- A small gear that drives a turntable's output gear, and itself carries the large wheel that the motor drives.
- Datum: z = 0 on the collar of a fixed 7.96 mm steel axle; a clip sits at z = 29.8.
- Output gear: acetal, module 1, 20°, 120 teeth, 69 mm away, from z = 18.5 to 28.5.
- Wheel: acetal, with a plain 13 mm bore, from z = 0 to 15. It must neither slip at 1.3 N m nor creep upward.
- Tooth load at stall: 142 N, at up to 22 rpm, greased.
- Needed: 400 a year.

The centre distance settles the teeth: 2 × 69 - 120 = 18, just enough for a 20° tooth without undercut. They are 12 mm wide, from z = 17.5 to 29.5, so they overlap the output gear by 1 mm at each end and height errors cost no contact.

Tooth bending is about 142 / (10 × 1 × 0.31) = 46 MPa, which brass takes easily. Brass C360 also turns and hobs cleanly, and runs well on both the steel axle and acetal.

The lower 15 mm is a seat of 13.08 mm for the wheel, straight-knurled so that it grips in the plastic. A 15 mm neck above it is the shoulder that the wheel is pressed against, and gives the hob room to run out.

One 8 mm bore runs through, so teeth and wheel turn about the same axis.

The part in CadQuery (millimetres):

```python
"""Idler pinion."""

import math
import cadquery as cq


def polar(r, angle):
    return (r * math.cos(math.radians(angle)), r * math.sin(math.radians(angle)))


LEAD_IN = 0.5
PRESS = 0.08
MODULE = 1
BACKLASH = 0.12
PINION_TEETH = 18
AXLE_D = 8
HUB_L = 7
WHEEL_W = 8
PINION_HUB_D = 15
IDLER_SEAT_D, IDLER_NECK, IDLER_W = 13, 2.5, 12  # the seat is straight-knurled and pressed into the wheel
IDLER_L = HUB_L + WHEEL_W + IDLER_NECK + IDLER_W


def tip_radius(teeth):
    return MODULE * (teeth / 2 + 1)


def gear_outline(workplane, teeth):
    """Involute teeth of 20 degrees, one of them on +x."""
    pitch, pressure = MODULE * teeth / 2, math.radians(20)
    base, root, tip = pitch * math.cos(pressure), pitch - 1.25 * MODULE, tip_radius(teeth)

    def involute(a):
        return math.tan(a) - a

    def half(r):
        return math.degrees(
            (math.pi * MODULE / 2 - BACKLASH) / (2 * pitch)
            + involute(pressure)
            - involute(math.acos(min(base / r, 1)))
        )

    middle = (base + tip) / 2
    wire = workplane.moveTo(*polar(root, -half(base)))
    for k in range(teeth):
        mid, after = 360 * k / teeth, 360 * (k + 1) / teeth
        wire = (
            wire.lineTo(*polar(base, mid - half(base)))
            .threePointArc(polar(middle, mid - half(middle)), polar(tip, mid - half(tip)))
            .threePointArc(polar(tip, mid), polar(tip, mid + half(tip)))
            .threePointArc(polar(middle, mid + half(middle)), polar(base, mid + half(base)))
            .lineTo(*polar(root, mid + half(base)))
            .threePointArc(polar(root, (mid + after) / 2), polar(root, after - half(base)))
        )
    return wire.close()


def idler_shank():
    seat, neck, c = (IDLER_SEAT_D + PRESS) / 2, PINION_HUB_D / 2, LEAD_IN
    return [(seat - c, 0), (seat, c), (seat, HUB_L + WHEEL_W), (neck, HUB_L + WHEEL_W), (neck, IDLER_L - IDLER_W)]


gear = gear_outline(cq.Workplane("XY", origin=(0, 0, IDLER_L - IDLER_W)), PINION_TEETH).extrude(IDLER_W)

result = (
    cq.Workplane("XZ")
    .polyline([(0, 0), *idler_shank(), (0, IDLER_L - IDLER_W)])
    .close()
    .revolve(360, (0, 0), (0, 1))
    .union(gear)
    .faces("<Z")
    .workplane(origin=(0, 0, 0))
    .hole(AXLE_D)
    .faces("<Z")
    .edges(cq.selectors.RadiusNthSelector(0))
    .chamfer(LEAD_IN)
)
```
